- The stem by which a small air gripper is held in a clamp, free to be lifted and turned during setting.
- Datum: centre of the gripper's rear face, Z pointing into the gripper.
- Rear face, 23.6 (X) x 30.6 (Y) mm: recess 17 H9, 2 mm deep; M4 threads 8 mm deep at (7.5, -11) and (-7.5, 11); pin hole 3 H9, 3 mm deep, at (6.5, 11).
- Clamp: reamed 14 mm bore, 12 mm high, its top at Z = -10 in the lowest setting. Lift of 15 mm wanted with the clamp still full.
- A sensor lead hangs past the rear face, outside X = ±11.8.
- Free depth ends at Z = -40; room in Y is ±20.
- 13 N sideways at the jaws, Z = 82.
- Yearly need: 400.

A round stem with a flange is lathe work, here in 6061-T6, with flats and holes milled afterwards.

The stem is 13.97 mm in diameter, to slide in the 14 mm bore. It runs 35 mm below the flange, to Z = -39, so it can rise 17 mm and still fill the clamp. Bending is slight: 13 N x 109 mm / 268 mm³ is about 5 MPa.

Only 10 mm lies between gripper and clamp. A 4 mm flange plus M4 heads on spring washers (5.2 mm) leaves 0.8 mm. The flange is 35 mm round, cut to 23 mm across flats so that the sensor lead passes.

A spigot 16.85 mm in diameter and 1.7 mm high centres the gripper without touching the recess floor. Its 0.15 mm of play lets the pin hole line up as well. That pin is a 3 mm dowel, pressed into a hole reamed to 2.97 mm because the gripper's H9 hole would not grip it.

CAD program (CadQuery, mm):

```python
"""Shank."""

import cadquery as cq

EDGE = 0.3  # lead-in and edge break
CLEARANCE = {3: 3.4, 4: 4.5, 5: 5.5, 6: 6.6}
SHANK_D = 13.97
SHANK_L = 35
FLANGE_D, FLANGE_FLATS, FLANGE_T = 35, 23, 4
SPIGOT_D, SPIGOT_H = 16.85, 1.7  # for the 17 H9 recess of the MHZ2-16
DOWEL_SEAT_D = 2.97
REAR_HOLES = ((7.5, -11), (-7.5, 11))
REAR_PIN_AT = (6.5, 11)

flange = (
    cq.Workplane("XY")
    .circle(FLANGE_D / 2)
    .extrude(-FLANGE_T)
    .intersect(cq.Workplane("XY").box(FLANGE_FLATS, 2 * FLANGE_D, 4 * FLANGE_T))
)

shank = (
    flange
    .union(cq.Workplane("XY").circle(SHANK_D / 2).extrude(-(FLANGE_T + SHANK_L)))
    .union(cq.Workplane("XY").circle(SPIGOT_D / 2).extrude(SPIGOT_H))
    .faces("<Z").edges().chamfer(2 * EDGE)
    .faces(">Z").edges().chamfer(EDGE)
    .pushPoints(REAR_HOLES)
    .hole(CLEARANCE[4])
    .pushPoints([REAR_PIN_AT])
    .cskHole(DOWEL_SEAT_D, DOWEL_SEAT_D + 2 * EDGE, 90)
)

result = shank
```
